Crews bring their own round brushes with an M6 internal thread, and this piece puts them on a small gearmotor. Take distances forward from the motor's face. The motor sits behind a 4 mm plate. Its shaft is 4 mm across, ends at 11, and has a flat 0.5 mm deep from 5 onward. Below the shaft, a gear case leaves 10 mm from the axis between 4 and 9, and 18 mm beyond. The brush turns at 400 rpm with 0.23 N m, 0.5 when it jams, and must seat square on a shoulder. It will jam on its thread now and then, so the piece needs a way to be held still with an ordinary spanner, sparing the gearhead. It sits in the open in duct dust and is handled with damp gloves. One per robot, 40 robots a year.

It stays in the open and gets handled, so it is stainless, turned from 12 mm bar with the stud first.

The body runs from 4.5 to 15 mm, half a millimetre clear of the plate. A 4.02 mm reamed bore, 7 mm deep, takes the whole shaft end, and an M3 set screw at 8.5 bears on the flat. Two flats 10 mm across, from 9.5 forward, take a spanner when a brush has jammed. They lie at right angles to the set screw, so its thread keeps its full length.

The M6 stud is 8 mm long. Between it and the body is a neck 4.6 mm across and 2 long, so the thread can run out and the brush can seat on the body's face. The neck is the weakest section: at 0.5 N m it sees 16 × 500 / (π × 4.6³) = 26 MPa.

The part in CadQuery (millimetres):

```python
"""Spindle chuck."""

import cadquery as cq

PLATE_T = 4
LEAD_IN = 0.3

CHUCK_FROM, CHUCK_SHOULDER, CHUCK_NECK_TO, CHUCK_TO = PLATE_T + 0.5, 15, 17, 25
CHUCK_R, NECK_R, STUB_R = 12 / 2, 4.6 / 2, 6 / 2
CHUCK_FLATS, CHUCK_FLATS_FROM = 10, 9.5  # for a spanner

REAMED_R, REAMED_DEPTH = 4.02 / 2, 7
DRILL_R, DRILL_DEPTH = 3.8 / 2, REAMED_DEPTH + 0.6
TAPPED_D, TAPPED_DEPTH = 3, 4.9

# turned body, outer corners chamfered
body = (
    cq.Workplane("XZ")
    .polyline([
        (0, CHUCK_FROM),
        (CHUCK_R - LEAD_IN, CHUCK_FROM),
        (CHUCK_R, CHUCK_FROM + LEAD_IN),
        (CHUCK_R, CHUCK_SHOULDER - LEAD_IN),
        (CHUCK_R - LEAD_IN, CHUCK_SHOULDER),
        (NECK_R, CHUCK_SHOULDER),
        (NECK_R, CHUCK_NECK_TO),
        (STUB_R - LEAD_IN, CHUCK_NECK_TO),
        (STUB_R, CHUCK_NECK_TO + LEAD_IN),
        (STUB_R, CHUCK_TO - LEAD_IN),
        (STUB_R - LEAD_IN, CHUCK_TO),
        (0, CHUCK_TO),
    ])
    .close()
    .revolve(360, (0, 0), (0, 1))
)

flats = (
    cq.Workplane("XY", origin=(0, 0, CHUCK_FLATS_FROM))
    .rarray(1, 2 * CHUCK_FLATS, 1, 2)
    .rect(CHUCK_FLATS, CHUCK_FLATS)
    .extrude(CHUCK_FLATS)
)

# reamed hole with a lead-in and the drill's cone at its end
reamed = (
    cq.Workplane("XZ", origin=(0, 0, CHUCK_FROM))
    .polyline([
        (0, 0),
        (REAMED_R + LEAD_IN, 0),
        (REAMED_R, LEAD_IN),
        (REAMED_R, REAMED_DEPTH),
        (DRILL_R, REAMED_DEPTH),
        (DRILL_R, DRILL_DEPTH),
        (0, DRILL_DEPTH + 0.3 * 2 * DRILL_R),
    ])
    .close()
    .revolve(360, (0, 0), (0, 1))
)

# tapped hole from the side into the reamed one
tapped = (
    cq.Workplane("YZ", origin=(CHUCK_R, 0, 8.5))
    .circle(TAPPED_D / 2)
    .extrude(-TAPPED_DEPTH)
)

result = body.cut(flats).cut(reamed).cut(tapped)
```
